One spring contact of the upper row joins a pad on a plug-in card to a land on the host board. Each connector has 19, so 3.8 million are needed a year. x runs in from the connector's face, z up from the board.

- Card: 1.0 thick, middle at z 3.2, entering along x. Force on the pad 0.3 to 0.5 N, for 100 matings.
- Neighbours: the same contact every 0.6 mm. A lower row's feet, 0.24 wide, lie midway between at x 13.2 to 14.0 and must be seen from above.
- Tip: in a channel 0.34 wide, from x 0.8. A shelf there, sloping at 38°, can hold it back; its edge is at x 1.5, z 4.0.
- Resin runs from x 8.6 to 11.0, centred at z 4.2. It grips every contact all round as far as x 9.4; behind that the outer seven at each end of the row lie wholly or half bare on a bed of it.
- Solder land: x 15.6 to 16.4.
- Current 1 A.

Phosphor bronze, 0.3 mm thick, both springs and conducts. The whole row is stamped as one lead frame in a progressive die. Gold goes only on the crest, where the card wipes, and tin on the foot.

From the resin to the crest is 6.0 mm. With a mean width of 0.3 the stiffness is 3·110,000·(0.3·0.3³/12)/6.0³ = 1.03 N/mm. The shelf holds the beam 0.17 mm sprung and the card lifts it 0.24 more, which gives 0.42 N. The program draws the contact free, as the die forms it, with the beam at 7.7°. The shelf holds the beam at 6°, and so the crest 0.17 mm higher. Formed at 6° it would lie there unsprung and press with only 0.24·1.03 = 0.25 N, which is too little.

The beam widens from 0.24 to 0.36 at its root, where the stress is 0.42·6.0/(0.36·0.3²/6) = 467 MPa. The tip flares at 36.3° when free, and at about 38° once the beam is sprung, to match the shelf and lead the card in, and is pointed to find its channel. The underside of the free tip ends at z 4.2, 0.2 above the shelf's edge, so it rides up the shelf as the row is pushed in from behind.

Inside the resin a 0.24 neck anchors it. Behind the resin the contact is 0.36 wide, which leaves 0.24 gaps to see the lower feet. Its leg drops at 80° to a flat foot 0.8 long.

The part in CadQuery (millimetres):

```python
"""Upper contact, drawn free, as it is stamped; its shelf holds the beam less steep."""

from math import cos, radians, sin
import cadquery as cq

CARD_Z = 3.2
HOUSING_L = 11
HOUSING_H = 5.8
CARRIER_X = 8.6
CARRIER_H = 2
UPPER, LOWER = 1, -1
CONTACT_PITCH = 0.6
CONTACT_W, CONTACT_NECK, CONTACT_T, CONTACT_R = 0.36, 0.24, 0.3, 0.9
FOOT, LEG_ANGLE, TAIL_END = 0.8, 80, {UPPER: 16.4, LOWER: 14}
BEAM_ROOT, BEAM, TIP = 0.3, 5.5, 1.15
BEAM_TAPER, NECK_TAPER = 5, 0.2
PRELOAD = 1.7  # degrees by which the shelf turns the beam and its tip
BEAM_SLOPE = 6 + PRELOAD
FLARE = 38 - PRELOAD
ARCS = 2 * CONTACT_R + CONTACT_T  # the middle radii of two opposed bends
CREST_X = CARRIER_X - BEAM_ROOT - BEAM * cos(radians(BEAM_SLOPE)) - ARCS * sin(radians(BEAM_SLOPE))
TIP_X = CREST_X - (CONTACT_R + CONTACT_T) * sin(radians(FLARE)) - TIP * cos(radians(FLARE))


def strip_path(runs, t):
    """Middle line of a formed strip, setting out along x: a number is a straight, a pair a bend (angle, inside radius).

    Each run is returned as its start, middle and end, each an (x, y, heading); the middle of a straight is None.
    """
    at = (0, 0, 0)
    path = []
    for run in runs:
        x, y, heading = at
        if isinstance(run, tuple):
            angle, radius = radians(run[0]), run[1] + t / 2
            stops = []
            for turn in (angle / 2, angle):
                chord = 2 * radius * sin(abs(turn) / 2)
                stops.append((x + chord * cos(heading + turn / 2),
                              y + chord * sin(heading + turn / 2), heading + turn))
            middle, end = stops
        else:
            middle, end = None, (x + run * cos(heading), y + run * sin(heading), heading)
        path.append((at, middle, end))
        at = end
    return path


def strip(runs, t, width, origin=(0, 0, 0), along=(1, 0, 0), up=(0, 0, 1)):
    """A formed strip, setting out from origin; positive angles bend it toward up."""
    def beside(station, offset):
        x, y, heading = station
        return x - offset * sin(heading), y + offset * cos(heading)

    path = strip_path(runs, t)
    normal = cq.Vector(*along).cross(cq.Vector(*up))
    outline = cq.Workplane(cq.Plane(origin, along, normal)).moveTo(*beside(path[0][0], t / 2))
    # out along one face of the strip
    for start, middle, end in path:
        if middle:
            outline = outline.threePointArc(beside(middle, t / 2), beside(end, t / 2))
        else:
            outline = outline.lineTo(*beside(end, t / 2))
    # and back along the other
    outline = outline.lineTo(*beside(path[-1][2], -t / 2))
    for start, middle, end in reversed(path):
        if middle:
            outline = outline.threePointArc(beside(middle, -t / 2), beside(start, -t / 2))
        else:
            outline = outline.lineTo(*beside(start, -t / 2))
    return outline.close().extrude(width / 2, both=True)


def row_z(side):
    """Height of a contact row where it passes through its carrier."""
    return CARD_Z + side * CARRIER_H / 2


def contact_runs(side):
    """From the solder foot up the leg, through the carrier, along the beam and over the crest."""
    lean = radians(LEG_ANGLE)
    leg = (row_z(side) - CONTACT_T / 2 - ARCS * (1 - cos(lean))) / sin(lean)
    shank = TAIL_END[side] - FOOT - ARCS * sin(lean) - leg * cos(lean) - CARRIER_X + BEAM_ROOT
    return [FOOT, (LEG_ANGLE, CONTACT_R), leg, (-LEG_ANGLE, CONTACT_R), shank,
            (-side * BEAM_SLOPE, CONTACT_R), BEAM, (side * (BEAM_SLOPE + FLARE), CONTACT_R), TIP]


def contact_widths(side):
    """(x, width): a pointed tip, a beam that widens to its root, a neck that anchors it in the carrier, a wide leg, a narrow foot."""
    heel = TAIL_END[side] - FOOT - CONTACT_R
    return [(0, CONTACT_NECK / 2), (TIP_X, CONTACT_NECK / 2), (TIP_X + NECK_TAPER, CONTACT_NECK),
            (CARRIER_X - BEAM_TAPER, CONTACT_NECK), (CARRIER_X, CONTACT_W),
            (CARRIER_X + NECK_TAPER, CONTACT_W), (CARRIER_X + 2 * NECK_TAPER, CONTACT_NECK),
            (HOUSING_L, CONTACT_NECK), (HOUSING_L + NECK_TAPER, CONTACT_W),
            (heel, CONTACT_W), (heel + NECK_TAPER, CONTACT_NECK), (TAIL_END[side], CONTACT_NECK)]


side = UPPER

edge = [(x, width / 2) for x, width in contact_widths(side)]
blank = (
    cq.Workplane("XY")
    .polyline([(x, -y) for x, y in edge] + edge[::-1])
    .close()
    .extrude(CARD_Z + HOUSING_H, both=True)
)
contact = strip(
    contact_runs(side), CONTACT_T, CONTACT_PITCH, (TAIL_END[side], 0, CONTACT_T / 2), (-1, 0, 0)
).intersect(blank)

result = contact
```
